A robot's cable harness, 18.4 mm thick, runs up through the hollow motor of its upright axis. Something must keep it off the motor's shaft, which spins at up to 3,600 rpm.

Heights are from the floor of the turret, which turns slowly with the part.
- Held at the top only: bonded in a collar of bore 28.05, from 0 up to a shoulder at +16. The floor below has the same bore for 5 mm.
- The spinning shaft has a bore of 30 and surrounds the part below the reducer.
- The motor's encoder ends at −129.5; the harness must be covered to beyond that.
- The harness twists up to 170° each way and must not chafe.
- Dry air inside; 400 a year.

This is a guard tube held at one end, with about 130 mm hanging free inside a spinning shaft. The collar sets the outside at 28 mm, which leaves 1 mm all round to the shaft. The tube therefore has to be straight and stiff, and a thin plastic one could bend into the shaft when the harness leans on it.

I take drawn 304 tube, 30 × 2, and have its outside turned to 28 mm, +0/−0.03. Tube sold as 28 × 1 varies by about 0.1 mm either way, so some of it would not enter the 28.05 mm bore. The 1 mm wall leaves a 26 mm bore, so the harness has 7.6 mm of play in which to twist. Stainless steel needs no coating that cables could rub off.

The length is 147.5 mm: 16 in the collar and 131.5 below the floor, which ends 2 mm past the encoder. The tube is sawn to length, turned on a mandrel in its bore and tumbled. Tumbling takes off the burrs, but alone it would leave a hard corner at the lower end, where the harness enters and twists, and this would chafe it. So before the tube is tumbled, the bore's lower edge is turned to a radius of 0.5 mm, half the wall.

CAD program (CadQuery, mm):

```python
"""J1 cable sleeve. z = 0 is the seat of the J1 reducer's flange, 32 mm below the turret's floor."""

import cadquery as cq

J1_SEAT = 161  # height of the J1 reducer's flange
TURRET_FLOOR = 193  # upper side of the floor that is screwed to J1

ENCODER_L = 8
SLEEVE_WALL, COLLAR = 1, (2, 16, 3)  # a cable sleeve's wall; its collar: flange, bonded length, wall
SLEEVE_LIP = 0.5  # radius of the bore's lower edge, on which the harness twists
SLEEVE = 28  # the cable sleeve in the reducer's bore

# the J1 motor, from its flange's face down
FIRST = 43.5  # flange face to the stack
STACK = 13
COIL = 5.5  # end windings
REAR_B = 7  # width of the rear bearing
BRAKE_L = 18


def motor_end():
    length = FIRST + STACK + COIL + 1.5 + REAR_B + 1
    return length + BRAKE_L + ENCODER_L


def sleeve_span():
    """The cable sleeve is bonded into its collar, is centred by the link's floor, and reaches past the encoder."""
    return -motor_end() - 2, TURRET_FLOOR - J1_SEAT + COLLAR[1]


low, high = sleeve_span()

result = (
    cq.Workplane("XY", origin=(0, 0, low))
    .circle(SLEEVE / 2)
    .circle(SLEEVE / 2 - SLEEVE_WALL)
    .extrude(high - low)
    .faces("<Z")
    .edges(cq.selectors.RadiusNthSelector(0))  # the smaller edge is the bore's
    .fillet(SLEEVE_LIP)
)
```
